People grip this cover to pull a thermoshaker's tube block off its magnets, with 42 N at one end or 98 N straight up; the core inside can be at 100 °C, and both are washed with soap or 70% ethanol. From the centre of the core's underside, the core is 106.4 × 70.4 mm and ends at 32 mm, with 12 mm well mouths, 6 × 4 at 18 mm pitch, a thermometer hole at (50.5, −18) and 7.5 mm bores, 10 mm deep, at (±18, ±18); a skirt's flat top, 116 × 80 mm, lies at 11.5 mm, and the tubes' rims start at 42 mm. A lid, 111.6 × 75.6 mm inside and 114.6 × 78.6 mm outside, stands at 26.5 mm and holds by four 4.5 mm beads at x = ±26, tips at y = ±37.05, 2.8 mm above its rim; 2,000 a year.

Hands hold this cover while it touches metal at 100 °C, where ABS would soften, so it is moulded in glass-filled PPS. Round the lower part of the core its 2 mm wall stands off by about 2.2 mm, and that air slows the heat on its way to the fingers. It doesn't keep the cover cool: with about 14 W/m²K through the gap and 10 out to a room at 25 °C, the side settles at 25 + 75 × 14 / 24 = 69 °C, and the top and upper rim, which lie close to the core, reach about 90 °C. That can burn bare fingers within seconds. The block must therefore cool to 50 °C before it is pulled off, or be gripped with heat-proof gloves. The manual's writer is asked to say so, and the case's designer to put a hot-surface sign, a yellow triangle with 17.5 mm sides, on top of the case just in front of the block.

The top is 2 mm thick and ends at 34 mm, which leaves 8 mm of each tube free below its rim. Every tube hole narrows from 12.5 to 12 mm and so leads the tip into the well.

Four 7 mm bosses reach into the core's bores and take screws from below. Pulled straight up, each carries 98 / 4 = 25 N. Their pilot holes stop under the top, so no screw hole lets spills in. Round the tube and thermometer holes the top only lies on the core, so a thin bead of silicone round each hole, laid on the core before the cover is screwed down, seals that seam. What squeezes out into the holes is wiped off before it sets.

The upper 7.5 mm steps in to 111 × 75 mm and leaves a ledge for the lid. Four notches, 6 mm wide and 0.7 mm deep, take the beads, and their sloping tops push the beads out when the lid is lifted. Two slides in the mould form them.

The model, in build123d:

```python
"""Jacket."""

from math import radians, tan
from build123d import *

CUT = Mode.SUBTRACT


def four(x, y):
    return [(i * x, j * y) for j in (-1, 1) for i in (-1, 1)]


DRAFT = 1
PITCH = 18
WELLS = [((i - 2.5) * PITCH, (j - 1.5) * PITCH) for j in range(4) for i in range(6)]
WELL_D = 11
WELL_LEAD = 0.5
BLOCK_H, SKIN = 34, 2
CORE = (106.4, 70.4)
CORE_R = 4
CORE_H = BLOCK_H - SKIN
BLOCK_SCREWS = four(PITCH, PITCH)
BOSS_L = 10
THERMOMETER = (50.5, -PITCH)
THERMOMETER_D = 3
SKIRT_Z = (5.5, 10, 11.5)
JACKET, CROWN, LEDGE_Z, NOTCH_X = (115, 79), (111, 75), 26.5, 26
NOTCH_W, NOTCH_DEPTH, NOTCH_Z, NOTCH_RAMP = 6, 0.7, (0.7, 3.9), 30


def slab(size, r, z0, z1, draft=0, at=(0, 0), mode=Mode.ADD):
    """A rounded rectangle from z0 to z1, which narrows by the draft."""
    with BuildSketch(Plane.XY.offset(z0)) as outline:
        with Locations(at):
            RectangleRounded(*size, r) if r else Rectangle(*size)
    return extrude(outline.sketch, z1 - z0, taper=draft, mode=mode)


def pegs(places, d, z0, z1, draft=0, mode=Mode.ADD, on=Location(), d1=None):
    """Round pegs from z0 to z1, which narrow by the draft, or to d1."""
    d1 = d - 2 * abs(z1 - z0) * tan(radians(draft)) if d1 is None else d1
    axis = Plane((0, 0, z0), z_dir=(0, 0, z1 - z0))
    peg = Solid.make_cylinder(d / 2, abs(z1 - z0), axis) if d1 == d else Solid.make_cone(d / 2, d1 / 2, abs(z1 - z0), axis)
    add([on * Pos(*p) * peg for p in places], mode=mode)


def holes(places, d, z0, z1, draft=0, on=Location(), d1=None):
    pegs(places, d, z0, z1, draft, CUT, on, d1)


def grown(size, by):
    return size[0] + 2 * by, size[1] + 2 * by


def rim(part, end):
    """The outer edges of the top (-1) or bottom (0) face."""
    return part.faces().sort_by(Axis.Z)[end].outer_wire().edges()


with BuildPart() as jacket:
    slab(JACKET, 6.5, SKIRT_Z[2], LEDGE_Z, 0.6)
    slab(CROWN, 5.5, LEDGE_Z, BLOCK_H, 0.6)
    fillet(rim(jacket, -1), 1.2)
    slab(grown(JACKET, -SKIN), 4.5, SKIRT_Z[2], LEDGE_Z - SKIN, 0.6, mode=CUT)
    slab(grown(CORE, 0.3), CORE_R, LEDGE_Z - SKIN, CORE_H, 0.6, mode=CUT)
    holes(WELLS, WELL_D + 3 * WELL_LEAD, BLOCK_H, CORE_H, d1=WELL_D + 2 * WELL_LEAD)
    holes([THERMOMETER], THERMOMETER_D + 0.4, BLOCK_H, CORE_H, 2)  # beads of silicone round this and the tube holes seal the top to the core
    pegs(BLOCK_SCREWS, 7, CORE_H, CORE_H - BOSS_L, DRAFT)
    holes(BLOCK_SCREWS, 2.5, CORE_H - BOSS_L, CORE_H, 0.5)
    (low, high), y, ramp = NOTCH_Z, CROWN[1] / 2, NOTCH_DEPTH / tan(radians(NOTCH_RAMP))
    with BuildSketch(*[Plane.YZ.offset(x).shift_origin((x, 0, LEDGE_Z)) for x in (-NOTCH_X, NOTCH_X)]):
        Polygon((y, low), (y, high), (y - NOTCH_DEPTH, high - ramp), (y - NOTCH_DEPTH, low), align=None)
        mirror(about=Plane.YZ)
    extrude(amount=NOTCH_W / 2, both=True, mode=CUT)

result = jacket.part
```
